The port wing of a small unmanned aircraft ends in an open section that needs an upturned tip. Positions are from the leading edge at the wing's end.
- Wing section: chord 289 mm, about 24 mm above and 10 mm below the datum at 30% chord, skins 0.95 mm thick. The outside must run on flush.
- The tip rises at least 160 mm above the datum. The span limit leaves 355 mm outboard.
- A 25 mm spar tube, axis 85 mm aft and 9 mm up, ends 15 mm outboard. The skins move up to 2 mm along it with heat.
- A 3 mm hinge rod leaves the wing 197 mm aft and 6 mm up, running 12.5° forward as it goes outboard. About 44 mm out, it bends ahead for 18 mm. It must be held in flight, yet draw out from outboard.
- Air load 30 N sideways; sun and showers.
- 60 a year.

A closed, doubly curved shell with a rod seat inside would need a split mould, which 60 a year won't repay. I sinter it in nylon powder, with a 1 mm wall whose outside continues the wing skins.

A 16 mm spigot enters the wing with 0.1 mm for glue on the skins. It spans only the front 160 mm of the chord, and windows lighten it. The spar's hole is 25.4 mm and ends 4 mm beyond the tube, so the tip can slide as the skins grow or shrink.

For the rod, I sink a recess of 23 × 9.6 mm from the outboard side. The bent end lies in a slot in its floor, which stops it turning. A pilot hole beside the slot takes one tapping screw, whose head laps over the bent end. Take out that screw and the rod pulls straight out. The tip curves up to 182 mm, and only 96 mm of it lies outboard of the wing.

CAD program (FreeCAD, mm):

```python
"""Port winglet.

x runs outboard from the aircraft's middle, y aft and z up; the leading edge at the wing's end, the brief's datum, is at (1645, -140, 0).
The mould is the one that the wing's skins are formed over; its surface is their inside.
"""

import math
import FreeCAD as App
import Part
from FreeCAD import Vector

GLUE = 0.1
ROOM = 0.2
PILOT = 2.3
LE_Y, TE_Y, TE_SWEEP = -140, 412, 12.5  # straight leading edge; trailing edge at the root
ROOT_X = 460
TIP_X = 1645
WING_WALL = 0.95
STATIONS = (0.08, 0.3, 0.6, 0.85)  # shares of the chord at which the heights of a section are given
WING_UP, WING_DOWN = (0.057, 0.084, 0.068, 0.031), (0.026, 0.035, 0.025, 0.009)
WINGLET_ROWS = (  # outward, upward, cant, leading edge, trailing edge (None: as the wing's tip)
    (0, 0, 0, LE_Y, None), (32, 0, 12, LE_Y, 148), (64, 14, 42, -120, 150), (82, 55, 70, -78, 152),
    (88, 108, 83, -22, 152), (91, 158, 86, 36, 148), (92, 182, 87, 88, 140),
)
SPAR_Z = 9
MAIN_Y = -55
OUTER_SPAR = (25, 1, 990, 1660)
AILERON_XS = (985, 1425)
AILERON_CHORD = 90
HINGE_Z = 6
ROD_D = 3
ROD_SEAT_X, ROD_BEND, ROD_GRIP, ROD_SCREW = 1691, 6, 18, (12, 3.1)  # the hinge rod's bent end lies under a screw in the winglet
PRINT_WALL = 1.0


def trailing(x):
    return TE_Y - (abs(x) - ROOT_X) * math.tan(math.radians(TE_SWEEP))


def foil(x, front, back, up, down):
    return (x, front, back, *((back - front) * h for h in up + down))


def wing_row(x):
    return foil(x, LE_Y, trailing(x), WING_UP, WING_DOWN)


WING = (wing_row(ROOT_X), wing_row(TIP_X))


def faired(rows, k):
    """The row at the running number k of a table, on a fair curve from its first row to its last."""
    rows = [[2 * a - b for a, b in zip(rows[0], rows[1])], *rows, [2 * a - b for a, b in zip(rows[-1], rows[-2])]]
    i = max(0, min(int(k), len(rows) - 4))
    t = k - i
    shares = ((1 - t) ** 3 / 6, (3 * t ** 3 - 6 * t * t + 4) / 6, (3 * (t + t * t - t ** 3) + 1) / 6, t ** 3 / 6)
    return tuple(sum(a * b for a, b in zip(shares, column)) for column in zip(*rows[i:i + 4]))


def rise(row, side, s):
    """Height (side 1) or depth (side -1) of a section at the share s of its chord."""
    full = lambda v: math.sqrt(v) * (1 - v)
    heights = row[3:7] if side > 0 else row[7:]
    return full(s) * sum(h / full(a) * math.prod((s - b) / (a - b) for b in STATIONS if b != a) for a, h in zip(STATIONS, heights))


def station(x):
    return WING, (x - ROOT_X) / (TIP_X - ROOT_X)


def point(rows, k, side, t, out=0.0):
    """The point of section k at the share t * t of its chord, moved out from the mould within the section's plane."""
    def on_mould(k, u):
        row = faired(rows, k)
        return Vector(row[0], row[1] + u * u * (row[2] - row[1]), rise(row, side if t else 1, u * u))

    p = on_mould(k, t)
    n = (on_mould(k + 0.001, t) - p).cross(on_mould(k, t + 0.0001) - p)
    n.normalize()
    p = p + Vector(0, n.y, n.z * bool(t)) * (out / (1 - n.x ** 2))
    return Vector(p.x, p.y, side * p.z)


def spline(points, first, last):
    """A cubic spline through points at even parameters from 0 to 1, with the given derivatives at its ends."""
    n = len(points) - 1
    ways = [first / n, *(Vector() for _ in range(n - 1)), last / n]
    for _ in range(40):
        for i in range(1, n):
            ways[i] = ((points[i + 1] - points[i - 1]) * 3 - ways[i - 1] - ways[i + 1]) / 4
    inner = [points[i] * 2 - points[i + 1] + (ways[i] * 2 + ways[i + 1]) / 3 for i in range(1, n)]
    poles = [points[0], points[0] + ways[0] / 3, *inner, points[n] - ways[n] / 3, points[n]]
    bspline = Part.BSplineCurve()
    bspline.buildFromPolesMultsKnots(poles, [4] + [1] * (n - 1) + [4], [i / n for i in range(n + 1)], False, 3)
    return bspline.toShape()


def curve(rows, k, side, out, back):
    """The upper or lower line of section k, from the leading edge to y = back."""
    row = faired(rows, k)
    end = math.sqrt((back - row[1]) / (row[2] - row[1]))
    steps = [i / 20 for i in range(21)]
    ways = [(point(rows, k, side, end * (t + 0.001), out) - point(rows, k, side, end * t, out)) * 1000 for t in (0, 1)]
    return spline([point(rows, k, side, end * t, out) for t in steps], *ways)


def profile(rows, k, out, back):
    """The outline of a whole section, in its place across x."""
    upper, lower = (curve(rows, k, side, out, back) for side in (1, -1))
    return Part.Wire([upper, Part.makeLine(upper.Vertexes[-1].Point, lower.Vertexes[-1].Point), lower])


def lofted(section, marks):
    """A solid through section(k), lofted bay by bay between the marks."""
    marks = list(marks)
    bays = [[section(a + (b - a) * j / 4) for j in range(5)] for a, b in zip(marks, marks[1:])]
    sides = [face for bay in bays for face in Part.makeLoft(bay, False, False, False, 8).Faces]
    skin = Part.Compound([Part.Face(bays[0][0]), *sides, Part.Face(bays[-1][-1])])
    skin.sewShape(1e-4)
    solid = Part.Solid(skin.Shells[0])
    if not solid.isValid():
        solid.fix(1e-7, 1e-7, 1e-3)
    return solid


def window(x0, x1, y0, y1, radius):
    """A rectangle with rounded corners."""
    left, right, low, high = x0 + radius, x1 - radius, y0 + radius, y1 - radius
    arcs = [
        Part.makeCircle(radius, Vector(x, y, 0), Vector(0, 0, 1), angle, angle + 90)
        for x, y, angle in ((right, high, 0), (left, high, 90), (left, low, 180), (right, low, 270))
    ]
    lines = [Part.makeLine(a.Vertexes[-1].Point, b.Vertexes[0].Point) for a, b in zip(arcs, arcs[1:] + arcs[:1])]
    return Part.Face(Part.Wire([edge for pair in zip(arcs, lines) for edge in pair]))


def disc(d, x=0, y=0):
    return Part.Face(Part.Wire([Part.makeCircle(d / 2, Vector(x, y, 0))]))


def boss(d, start, end):
    way = Vector(*end) - Vector(*start)
    return Part.makeCylinder(d / 2, way.Length, Vector(*start), way)


def pad(sketch, start, end, plane):
    """Extrudes a sketch from one distance off a plane to another."""
    solid = sketch.translated(Vector(0, 0, start)).extrude(Vector(0, 0, end - start))
    return solid.transformed(plane.toMatrix())


AHEAD = Vector(0, -1, 0)
YZ = App.Placement(Vector(), App.Rotation(Vector(0, 1, 0), Vector(0, 0, 1), Vector(1, 0, 0), "ZXY"))


def aileron_frame(x):
    y = trailing(x) - AILERON_CHORD / math.cos(math.radians(TE_SWEEP))
    return App.Placement(Vector(x, y, HINGE_Z), App.Rotation(Vector(0, 0, 1), -TE_SWEEP))


def rod_seat():
    """The floor of the recess in the port winglet: z runs outward along the hinge rod, x ahead."""
    hinge = aileron_frame(AILERON_XS[-1])
    along = hinge.Rotation.multVec(Vector(1, 0, 0))
    ahead = hinge.Rotation.multVec(AHEAD)
    origin = hinge.Base + along * ((ROD_SEAT_X - hinge.Base.x) / along.x)
    return App.Placement(origin, App.Rotation(ahead, Vector(0, 0, -1), along, "ZXY"))


rows = tuple((*row[:4], row[4] or trailing(TIP_X)) for row in WINGLET_ROWS)


def section(k, out, short):
    dx, dz, cant, front, back = faired(rows, k)
    ends = tuple(foil(x, front + short * k / 10, back, WING_UP, WING_DOWN) for x in (0, 1))
    place = App.Placement(Vector(TIP_X + GLUE + dx, 0, dz), App.Rotation(Vector(0, 1, 0), -cant))
    return profile(ends, 0, out, back - short).transformed(place.toMatrix())


def recess(wall):
    return window(-3 - wall, ROD_GRIP + 2 + wall, -ROD_SCREW[1] - 3.5 - wall, 3 + wall, 2 + wall)


(d, _, _, end), floor, half = OUTER_SPAR, rod_seat(), ROD_D / 2 + ROOM
outside = lofted(lambda k: section(k, WING_WALL, 0), range(len(rows)))

block = pad(recess(PRINT_WALL), -12, 40, floor)
block = block.fuse(pad(disc(ROD_D + 4), -26, -12, floor))
block = block.common(lofted(lambda k: section(k, WING_WALL - PRINT_WALL / 2, 4), range(len(rows) - 2)))

tip = outside.cut(lofted(lambda k: section(k, WING_WALL - PRINT_WALL, 8), (0.45, *range(1, len(rows) - 1), len(rows) - 1.3)))
tip = tip.fuse(Part.makeLoft([profile(*station(x), -GLUE, 20) for x in (TIP_X - 16, TIP_X + 2 * GLUE)], True, True))
for tool in (
    boss(d + 2 * ROOM, (TIP_X - 20, MAIN_Y, SPAR_Z), (end + 4, MAIN_Y, SPAR_Z)),
    pad(window(-118, MAIN_Y - 17, -5, 13, 5), TIP_X - 20, TIP_X + 24, YZ),
    pad(window(MAIN_Y + 17, 14, -5, 18, 5), TIP_X - 20, TIP_X + 24, YZ),
    pad(window(26, 80, -1, 9, 4), TIP_X + 2, TIP_X + 24, YZ),
):
    tip = tip.cut(tool)
tip = tip.fuse(block)
for tool in (
    pad(recess(0), 0, 60, floor),
    pad(window(-half, ROD_GRIP + 1, -half, half, 1), -ROD_D - ROOM, 0, floor),
    pad(window(-half, ROD_BEND + 1, -half, half, 1), -ROD_D - ROD_BEND, 0, floor),
    pad(disc(2 * half - 0.1), -60, 0, floor),
    pad(disc(PILOT, ROD_SCREW[0], -ROD_SCREW[1]), -10.5, 0, floor),
):
    tip = tip.cut(tool)

result = tip.removeSplitter()
Part.show(result)
```
